- Each side of a tracked robot has an upright steel plate inside the loop of its rubber belt. This part keeps rubble and steel edges that poke in between the belt's two runs from striking what sits on that plate.
- Datum: the plate's outer face, midway between the axles and level with them; x forward, z up.
- The belt's edge is 25.5 mm out from the plate. Nothing may stand beyond it.
- Screw heads 10 mm high and 16 mm across sit at x = −180, 0 and 180, z = −45.
- A service window spans x = −130 to 190, z = 24 to 52, and must stay open.
- A guard begins at x = 215; the plate ends near x = −260.
- Load: half the machine's weight, 2.2 kN, pressed inwards on any 50 mm of length.
- 20 a year, in grit and water.

It has to stand prouder than the 10 mm screw heads and stay inside the belt's edge at 25.5 mm. A 20 mm deep rail does both, with 5.5 mm to spare.

Standard 30 × 20 × 2 mm box tube in S355 needs only sawing and a cap on each end. I cut it 440 mm long, from x = −235 to 205, which with a 2 mm cap leaves 8 mm to the guard, and weld it to the plate. Set 6 mm above the axle line, its top edge lies 3 mm below the service window, so a tool still gets in.

The pressed load runs into the plate through the tube's two 20 mm walls: 2,200 N / (2 × 2 × 50 mm²) = 11 MPa. The outer wall has more to bear. Where a steel edge presses along its middle, it bends between those two walls, which hold its ends in part: 2,200 N × 28 mm / 6 = 10,270 N mm, over 50 × 2² / 6 = 33.3 mm³, makes about 308 MPa. S355 yields at 355 MPa, so the tube holds, with 15% in hand. A solid bar would be stronger, but weigh more than three times as much. A folded strip would need a bend and still have an open side for grit to collect in.

The rail is painted together with the track frame. Open ends would let grit and water into the tube, where no paint reaches, and the 2 mm walls would rust from inside. So I close each end with a cap of 2 mm S355, 28 × 18 mm. That leaves 1 mm of the tube's edge all round for the weld, and the cap's 3 mm corners follow the tube's. The caps are welded all round before the rail goes onto the plate, which then hides one side of them; on that side the weld is ground flush, so that the rail lies flat.

The model, in FreeCAD:

```python
"""Rub rail. x is as in the brief; y = 0 and z = 0 lie in the middle of the tube, 10 mm out from the plate's face and 6 mm above the axle line."""

import FreeCAD as App
import Part
from FreeCAD import Vector

X = Vector(1, 0, 0)


def oblong(a, b, x0, x1, r):
    """A bar along x, a wide in y and b high in z, with its long edges rounded."""
    bar = Part.makeBox(x1 - x0, a, b, Vector(x0, -a / 2, -b / 2))
    long_edges = [e for e in bar.Edges if abs(e.tangentAt(e.FirstParameter).dot(X)) > 0.99]
    return bar.makeFillet(r, long_edges)


def box_tube(w, h, wall, x0, x1):
    outer = oblong(w, h, x0, x1, r=2 * wall)
    return outer.cut(oblong(w - 2 * wall, h - 2 * wall, x0, x1, r=wall))


rail = box_tube(20, 30, 2, -235, 205)
for x in (-237, 205):
    rail = rail.fuse(oblong(18, 28, x, x + 2, r=3))  # a cap, welded all round on the tube's edge, keeps grit and water out

result = rail
Part.show(result)
```
